Sixteen countersunk M6 screws run radially into the neck of a robot's shoulder, 9 mm from its end face, and people working beside the arm should neither see nor touch them. The neck is 176 across, with a step turned down to 173 over the last 18 mm; the next link, 204.4 across at its face and 212 at its widest, turns freely with that face 1 mm beyond the neck's end. That link is 226 long with a rounded far end, and the arm rises from its side, starting 12 mm from the face. Above and below the neck, the shoulder's barrel stands only 2 mm behind the step. The cover must come off for service without tools, stay put while the arm moves indoors among carton dust, and smooth the change between the two diameters; 300 a year.

A cover that needs no tools and no fasteners has to hold itself, so I make it a closed ring of moulded silicone. Its bore is 171.8, which is 1.2 mm less than its seat. It grips by about 0.7 percent stretch. For service it can't slide back, as the barrel is in the way, and in front the arm leaves it only 12 mm of the next link to lie on. So it is worked forward over that link's rounded end and up round the arm, bit by bit like a tyre. Measured aslant, the link is about 270 by 212, or 770 round, where the bore is 540 round. That stretches the ring by up to 770 / 540, or 43 percent, with a tension of about 65 N in silicone of 40 Shore A, which two hands can manage. It stays round the arm there, so a new ring goes on only while the arm beyond the next link is off.

The ring is 18 mm wide and fills the step, which stops it from creeping back along the neck, and the screw heads lie under its middle. Outside it widens from 176 at the neck to 200 at the end. Stretched on its seat it is 201 across there, which brings it 1.7 mm inside the next link's edge all round and covers the ledge between the two diameters. It ends level with the neck's face, so the turning link keeps its 1 mm gap. The section is a plain wedge without undercuts outside, which keeps the mould simple.

The model, in CadQuery:

```python
"""Shoulder band."""

import cadquery as cq

NECK_R = 88
MOUTH = 101
BAND = 18
BAND_T, BAND_STRETCH = 1.5, 1.2

d, wide, lip = 2 * NECK_R, BAND, 2 * MOUTH - 2
bore = d - 2 * BAND_T - BAND_STRETCH

result = (
    cq.Workplane("XZ")
    .polyline([(bore / 2, 0), (lip / 2, 0), (d / 2, -wide), (bore / 2, -wide)])
    .close()
    .revolve(360, (0, 0), (0, 1))
)
```
